Design the cover over the right-hand knee bearing of a prosthetic leg. It keeps water and grit off the shaft seal and is the face that people see.

Datum: the knee axis, on the cheek's flat outer face. The cap sits in a teardrop pocket that reaches 27.7 mm forward of the axis, 15.7 rearward, 15.5 up and 17 down. A bearing insert, 23 mm in diameter, stands 4.1 out of the face; round it runs a groove 21.5 in diameter and 1.6 wide, starting 0.1 above the face. The shaft's end stands 3.7 out. A foam gasket, 2 thick and 2 wide, follows the pocket's edge and seals when squeezed by a third.

The cap may stand out by 10 mm. It takes knocks and the gasket's push, and must come off without damage for service. We build 400 a year.

The outline follows the pocket with 0.25 mm of play. At 400 a year I print it in PA12 powder, smooth it and paint it grey: printing gives the hooks' undercuts without a tool, and nylon bends without cracking.

The shell is 1.3 mm thick; it stands 8 mm above the cheek and falls toward its tip. Its rim ends 1.35 mm above the cheek, which squeezes the 2 mm foam by a third.

Three hooks reach down outside the insert and catch in its groove. Each is 0.8 mm thick, with its barb about 5.4 from the root, and springs out by 0.52 as it passes the insert's edge. It is curved over 22 degrees of the circle, so its inner corners lie 0.54 from the neutral axis, where a flat strip's would lie 0.4: 3 x 0.54 x 0.52 / 5.4² = 2.9 % strain, which PA12 still takes at each service. The barbs' holding faces slope by 30 degrees, so the cap holds against the foam yet lets go when pried. A small slot in the rear edge takes the screwdriver.

Shallow rings and a dimple mark the knee's centre.

The model, in build123d:

```python
"""Right cap. The origin is on the knee axis, at the cheek's outer face; x points to the rear, z outward and, once mirrored, y down."""

import math
from functools import cache
from build123d import *

CHEEK_OUT = 29.5
INSERT_D = 23
SNAP_Y = 29.6
SNAP_W = 1.6
SNAP_CATCH = 0.55
CAP_OUTLINE = [(-27.5, 0), (-22.5, 6.3), (-12, 10.7), (-1.3, 14.2), (6, 15.3), (12, 13.3), (15, 8), (15.5, 0), (14, -8.5),
               (11, -14.2), (5, -16.8), (-1.3, -16), (-12, -11.8), (-22.5, -6.2)]
CAP_H, CAP_WALL, CAP_DISC_D, CAP_SEAM_W, CAP_RING_D = 8, 1.3, 22.4, 0.5, 25.2
CAP_LIFT = 1.35


def half_section(*points):
    """A face through (radius, z) corners, to be revolved about Z; a third number rounds that corner."""
    with BuildSketch(Plane.XZ) as sketch:
        Polygon(*[p[:2] for p in points], align=None)
        for r, z, radius in (p for p in points if len(p) == 3):
            fillet(sketch.vertices().sort_by_distance((r, z, 0))[0], radius)
    return sketch.sketch.face()


def cut(*rooms):
    add(rooms, mode=Mode.SUBTRACT)


def teardrop(grow=0.0):
    """The outline of the axis cap about the knee axis, grown or shrunk all round."""
    line = Edge.make_spline([(*p, 0) for p in CAP_OUTLINE], periodic=True)
    points = [line @ (k / 40) + (line % (k / 40)).cross(Vector(0, 0, -grow)) for k in range(40)]
    return Face(Wire(Edge.make_spline(points[::-1], periodic=True)))


def cap_crown(drop):
    """What lies under the cap's face, which falls toward its tip."""
    with BuildPart() as crown:
        with BuildSketch(Plane.XZ):
            with BuildLine():
                flat = Line((20, CAP_H - drop), (-12, CAP_H - drop))
                fall = TangentArc(flat @ 1, (-29 + drop, 1.8 - drop / 2), tangent=(-1, 0))
                Polyline(fall @ 1, (-29 + drop, -1), (20, -1), flat @ 0)
            make_face()
        extrude(amount=20, both=True)
    return crown.part


@cache
def make_left_cap():
    hook_r, barb_r, edge = INSERT_D / 2 + 0.15, INSERT_D / 2 - SNAP_CATCH, SNAP_Y - CHEEK_OUT + SNAP_W
    ramp = lambda r: (r, edge + (r - INSERT_D / 2) * math.tan(math.radians(30)))     # steep enough to hold, and lets go when pried
    hook = half_section((hook_r, CAP_H - 1), ramp(hook_r), ramp(barb_r), (barb_r, edge - 0.55), (hook_r, edge - 1.4), (hook_r + 0.8, edge - 1.4),
                        (hook_r + 0.8, CAP_H - 1))
    with BuildPart() as hollow:
        extrude(teardrop(-CAP_WALL), CAP_H)
        add(cap_crown(CAP_WALL), mode=Mode.INTERSECT)
    with BuildPart() as cap:
        extrude(Pos(0, 0, CAP_LIFT) * teardrop(), CAP_H)
        add(cap_crown(0), mode=Mode.INTERSECT)
        fillet(cap.edges().filter_by(lambda e: e.length > 20 and e.bounding_box().min.Z > 2 and e.geom_type != GeomType.LINE), 1.1)
        cut(hollow.part)
        for angle in (0, 140, 220):     # snap hooks
            revolve(hook.rotate(Axis.Z, angle - 11), Axis.Z, 22)
        # Engraved to mark the knee's centre: a ring with a notch, the dimple and a disc's seam; then the slot for prying the cap off
        with BuildSketch(Plane.XY.offset(CAP_H)):
            Circle(CAP_RING_D / 2)
            with Locations((-CAP_RING_D / 2, 0)):
                RectangleRounded(2.4, 6, 0.8)
            Circle(CAP_DISC_D / 2, mode=Mode.SUBTRACT)
            Circle(1.3)
        extrude(amount=-0.25, mode=Mode.SUBTRACT)
        with BuildSketch(Plane.XY.offset(CAP_H)):
            Circle(CAP_DISC_D / 2 + CAP_SEAM_W)
            Circle(CAP_DISC_D / 2, mode=Mode.SUBTRACT)
        extrude(amount=-0.5, mode=Mode.SUBTRACT)
        with Locations((CAP_OUTLINE[7][0], 0, 4.2)):
            Box(1.1, 2.2, 3, mode=Mode.SUBTRACT)
    return cap.part


with BuildPart() as cap:
    add(mirror(make_left_cap(), Plane.XZ, mode=Mode.PRIVATE))

result = cap.part
```
